- Holds a small slotted photo sensor beside a linear axis, at any place along its stroke.
- Measures: outward from the side cover's face; heights from the mounting surface.
- Side cover: a lengthwise slot at height 55, 3.2 mm wide, with a 1.2 mm lip and M3 square nuts, 1.8 mm thick, behind it.
- Rail below: a ledge at height 37, out to 12 mm. The heads of its fixing screws reach height 43, and the part must pass over them.
- Sensor: 24 mm long and 9 mm high; its back is 15.5 mm out, centred at height 30.5, with two M3 screws 16 mm apart.
- The carriage's flag crosses above height 57, from 9.5 mm outward, and hangs down 22 mm out to height 32.
- Load: the sensor's 3 g and a tug on its lead.
- Three per axis, 3,000 a year. Dust, 5 to 40 °C.

The sensor sits lower and further out than the slot that carries it, with screw heads in between. A cranked strip of sheet does this with two square bends: down the cover, out over the ledge, and down again.

The bridge's underside is at height 43.5, 0.5 mm above the screw heads, so the bracket slides along the whole stroke. The lower leg stands 13.5 mm out, 1.5 mm clear of the rail's side.

I use 2 mm stainless 304, laser cut, bent and tumbled. The thickness gives four turns of M3 thread for the sensor's screws, so no loose nuts are needed behind it. At the slot, 2 mm of bracket, 1.2 of lip and 1.8 of nut add up to exactly an M3 × 5 screw.

Two open slots, 10 mm apart, take the clamping screws, and two screws keep the bracket from turning. Its 24 mm width is the sensor's own length.

The model, in CadQuery:

```python
"""Sensor bracket. Two open slots take the screws that clamp it anywhere along the side cover.

The solid has x along the stroke, y up from the mounting surface and z outward from the side cover's face.
The constants are named as on the whole axis: there Z is the height, and SENSOR_Y counts from the middle plane, BODY_W / 2 behind that face.
"""

import cadquery as cq

CLEARANCE = {3: 3.4, 4: 4.5}
BODY_W = 56
SLOT_Z = 55
SENSOR_L = 24
SENSOR_H = 9
SENSOR_Y, SENSOR_Z, SENSOR_SCREW_X = 43.5, 30.5, 8
BRACKET_T, BRACKET_TOP, BRACKET_BRIDGE_Z, BRACKET_R, BRACKET_SCREW_X = 2, 57.3, 43.5, 1.5, 5
BRACKET_Z = SENSOR_Z - SENSOR_H / 2
BEND_R = 2

FORK_Z = SLOT_Z - CLEARANCE[3] / 2

BRACKET_TAPS = [(side * SENSOR_SCREW_X, SENSOR_Z) for side in (-1, 1)]
BRACKET_STEP = SENSOR_Y - BRACKET_T - BODY_W / 2


def cranked(low, high, width, thickness, bridge, step):
    """A sheet with two square bends: what lies below the bridge stands out by the step."""
    outer = BEND_R + thickness
    return (
        cq.Workplane("YZ")
        .moveTo(high, 0)
        .lineTo(high, thickness)
        .lineTo(bridge + outer, thickness)
        .tangentArcPoint((-BEND_R, BEND_R))
        .lineTo(bridge + thickness, step - BEND_R)
        .tangentArcPoint((-outer, outer))
        .lineTo(low, step + thickness)
        .lineTo(low, step)
        .lineTo(bridge - BEND_R, step)
        .tangentArcPoint((BEND_R, -BEND_R))
        .lineTo(bridge, outer)
        .tangentArcPoint((outer, -outer))
        .close()
        .extrude(width / 2, both=True)
    )


bracket = (
    cranked(BRACKET_Z, BRACKET_TOP, SENSOR_L, BRACKET_T, BRACKET_BRIDGE_Z, BRACKET_STEP)
    .edges("|Z and (<Y or >Y)")
    .fillet(BRACKET_R)
)

slots = (
    cq.Workplane("XY")
    .pushPoints([(side * BRACKET_SCREW_X, (FORK_Z + BRACKET_TOP) / 2) for side in (-1, 1)])
    .rect(CLEARANCE[3], BRACKET_TOP - FORK_Z)
    .extrude(BRACKET_T)
    .edges("|Z and <Y")
    .fillet(BRACKET_R)
)

taps = (
    cq.Workplane("XY")
    .workplane(offset=BRACKET_STEP)
    .pushPoints(BRACKET_TAPS)
    .circle(3 / 2)
    .extrude(BRACKET_T)
)

result = bracket.cut(slots).cut(taps)
```
